A drawing robot holds its pen in a sliding sleeve, pressed down by a spring. This part guides them and mounts on the robot's tool face, the datum for all depths.

- Tool face: 63 mm h8 spigot standing 6.5 mm proud of a 69 mm body, four M6 threads 9 mm deep on a 50 mm circle, a 6 mm H7 pin hole 7 mm deep at 45° between them.
- Sleeve: 19.94 mm across, from 42 to 148 mm deep when down; it rises 12 mm.
- Two screw heads on the sleeve, 5.5 mm across, stand out to 11 mm radius at 54 and 77 mm depth. They are fitted from outside, and must stop the sleeve at both ends and keep it from turning.
- Spring: 13.5 mm outside, 34 mm long in place, standing on the sleeve's top; under 3 N.
- The pen's set screw, opposite those heads at 125 mm, needs a key.
- Visitors see and touch it; 300 are needed a year.

The sleeve needs a long, true bore in line with the tool face. Turning flange and barrel in one piece gives that, in 6061-T6 that can be polished.

The flange is 5 mm thick and 69 mm across, to match the robot's. A 6 mm skirt with a 63.1 mm bore centres it on the spigot; being shorter than the 6.5 mm step, it lets the face seat first. A 6 mm dowel, tight in the flange, fixes the angle.

The barrel is 32 mm across and ends at 148 mm depth, with a 20 mm H7 bore. The bore runs up to 25 mm depth, 5 mm beyond the sleeve's shoulder at full travel. Above it a 14.5 mm pocket keeps the spring straight and ends at 8 mm, where the spring's length puts its seat.

One slot, 5.7 mm wide, lets the screw heads in and then guides them. Its end centres at 42 and 77 mm give the 12 mm travel. A 5 mm hole opposite admits the key.

The slot, the window on the spring above it and the key hole would leave sharp edges on the barrel, where visitors touch it. These outer edges are therefore broken by 0.4 mm.

CAD program (build123d, mm):

```python
"""Pen holder."""

import math
from build123d import *

LEAD_IN = 0.5
EDGE_BREAK = 0.4  # on the skirt's outer rim, and round the barrel's openings
CLEAR = {2: 2.4, 3: 3.4, 4: 4.5, 6: 6.6, 8: 8.5}
TOOL_D = 69
ISO_CIRCLE = 50
ISO_SPIGOT = 63
ISO_PIN = 6
ISO_PIN_ANGLE = 45
HOLDER_FLANGE, HOLDER_PLATE, HOLDER_D, HOLDER_LONG, HOLDER_BORE = TOOL_D, 5, 32, 148, 20
HOLDER_SKIRT, HOLDER_PLAY, HOLDER_PIN_GRIP = 6, 0.1, 0.04  # the skirt centres the holder on the spigot; its dowel is tight in it, and slides in the robot's pin hole
HOLDER_WINDOW, HOLDER_SLOT, SLOT_WIDE = (23, 29), (42, 77), 5.7  # below the tool face
SLEEVE_TOP = 42
PEN_TRAVEL = 12
PEN_CLAMP = 125
SPRING_D = 13.5
SPRING_SEAT = 8


def polar(r, angle, z=0):
    return Vector(r * math.cos(math.radians(angle)), r * math.sin(math.radians(angle)), z)


def half_section(points, plane=Plane.XZ):
    """The sketch of a turned shape, from its corners as (radius, height); a third number rounds a corner."""
    with BuildSketch(plane) as sketch:
        with BuildLine():
            Polyline([point[:2] for point in points], close=True)
        make_face()
        for r, z, radius in (point for point in points if len(point) > 2):
            fillet(sketch.vertices().sort_by_distance((r, z, 0))[0], radius)
    return sketch.sketch


def pen_holder_outline():
    register, r, tube, bore, step = (ISO_SPIGOT + HOLDER_PLAY) / 2, HOLDER_FLANGE / 2, HOLDER_D / 2, HOLDER_BORE / 2, PEN_TRAVEL + 5 - SLEEVE_TOP
    return [(0, 0), (register, 0), (register, HOLDER_SKIRT - LEAD_IN), (register + LEAD_IN, HOLDER_SKIRT), (r - EDGE_BREAK, HOLDER_SKIRT), (r, HOLDER_SKIRT - EDGE_BREAK),
            (r, 1 - HOLDER_PLATE), (r - 1, -HOLDER_PLATE), (tube + 1, -HOLDER_PLATE), (tube, -HOLDER_PLATE - 1), (tube, 1 - HOLDER_LONG), (tube - 1, -HOLDER_LONG),
            (bore + LEAD_IN, -HOLDER_LONG), (bore, LEAD_IN - HOLDER_LONG), (bore, step), (SPRING_D / 2 + 0.5, step), (SPRING_D / 2 + 0.5, -SPRING_SEAT), (0, -SPRING_SEAT)]


with BuildPart() as holder:
    revolve(half_section(pen_holder_outline(), Plane.YZ), Axis.Z)  # so that the barrel's seam lies clear of its openings
    with PolarLocations(ISO_CIRCLE / 2, 4):
        Hole(CLEAR[6] / 2, HOLDER_PLATE)
    with Locations(polar(ISO_CIRCLE / 2, ISO_PIN_ANGLE)):
        Hole((ISO_PIN - HOLDER_PIN_GRIP) / 2, HOLDER_PLATE)
    with BuildSketch(Plane.YZ):  # a window on the spring, and the guide screws' slot
        for top, bottom in (HOLDER_WINDOW, HOLDER_SLOT):
            with Locations((0, -(top + bottom) / 2)):
                SlotCenterToCenter(bottom - top, SLOT_WIDE, rotation=90)
    extrude(amount=HOLDER_D, mode=Mode.SUBTRACT)
    with BuildSketch(Plane.YZ):  # the key reaches the pen's set screw
        with Locations((0, -PEN_CLAMP)):
            Circle(2.5)
    extrude(amount=-HOLDER_D, mode=Mode.SUBTRACT)
    barrel = holder.faces().sort_by(SortBy.AREA)[-1]  # the largest face; visitors touch the edges of its openings
    chamfer([edge for opening in barrel.inner_wires() for edge in opening.edges()], EDGE_BREAK)

result = holder.part
```
